- A small anchor at each of the four tips of a drone's hub. It holds a clip that keeps the plastic canopy down, and it keys the canopy sideways.
- Datum: x from the hub's centre along the tip, z from the deck's top face.
- Deck: 3 mm aluminium ending at x = 364, with M3 threads at x = 357, y = ±6.
- Canopy: a notch 40.4 mm wide, open outward, its back at x = 349 and its inner corners of radius 3.5. The canopy must be free to grow in the sun.
- Clip: a sheet bracket that stands upright against the outer end at x = 366 and crosses above at z = 14. Its M3 screws enter at y = ±14, z = 5.
- Load: about 15 N of air suction, upward through the clip.
- Rain and sun; 400 a year.

The load is slight, so the threads and the notch set the size. I mill the lug from 6061, 16 mm long, 40 mm wide and 11 mm high. That leaves 0.2 mm on each side of the notch, so the canopy is located sideways, and 1 mm behind, where it can grow. The 3 mm corners stay inside the notch's 3.5 mm ones.

The outer face stands 2 mm beyond the deck's edge, so the clip can hang past that edge without touching it. Two M3 threads go 8 mm into this face. They lie outside the two deck screws, with about 3 mm of metal between thread and counterbore.

The deck screws' heads sink 4 mm, below the clip. The 7 mm left under them lets an M3 x 10 screw use the deck's full 3 mm of thread.

CAD program (CadQuery, mm):

```python
"""Clip lug."""

import cadquery as cq

BOTH = (1, -1)
PITCH = {3: 0.5, 4: 0.7, 5: 0.8, 6: 1.0, 8: 1.25}
CLEAR = {3: 3.4, 4: 4.5, 5: 5.5, 6: 6.6}
LUG_X0, LUG_X1, LUG_W, LUG_H = 350, 366, 40, 11
LUG_SCREW_X, LUG_SCREW_Y, CLIP_SCREW_Y, CLIP_SCREW_Z, LUG_SINK = 357, 6, 14, 5, 4


def tapped(body, face, points, d, depth):
    """Blind threads, drilled three pitches deeper."""
    for dia, deep in ((d, depth), (d - PITCH[d], depth + 3 * PITCH[d])):
        body = (
            body.faces(face)
            .workplane(origin=(0, 0, 0))
            .pushPoints(points)
            .hole(dia, deep)
        )
    return body


LUG_BOLTS = [(LUG_SCREW_X, s * LUG_SCREW_Y) for s in BOTH]

lug = (
    cq.Workplane("XY", origin=(LUG_X0, 0, 0))
    .box(LUG_X1 - LUG_X0, LUG_W, LUG_H, centered=(False, True, False))
    .edges("|Z")
    .fillet(3)
    .faces(">Z")
    .workplane(origin=(0, 0, 0))
    .pushPoints(LUG_BOLTS)
    .cboreHole(CLEAR[3], 6.5, LUG_SINK)
)
lug = tapped(lug, ">X", [(s * CLIP_SCREW_Y, CLIP_SCREW_Z) for s in BOTH], 3, 8)

result = lug
```
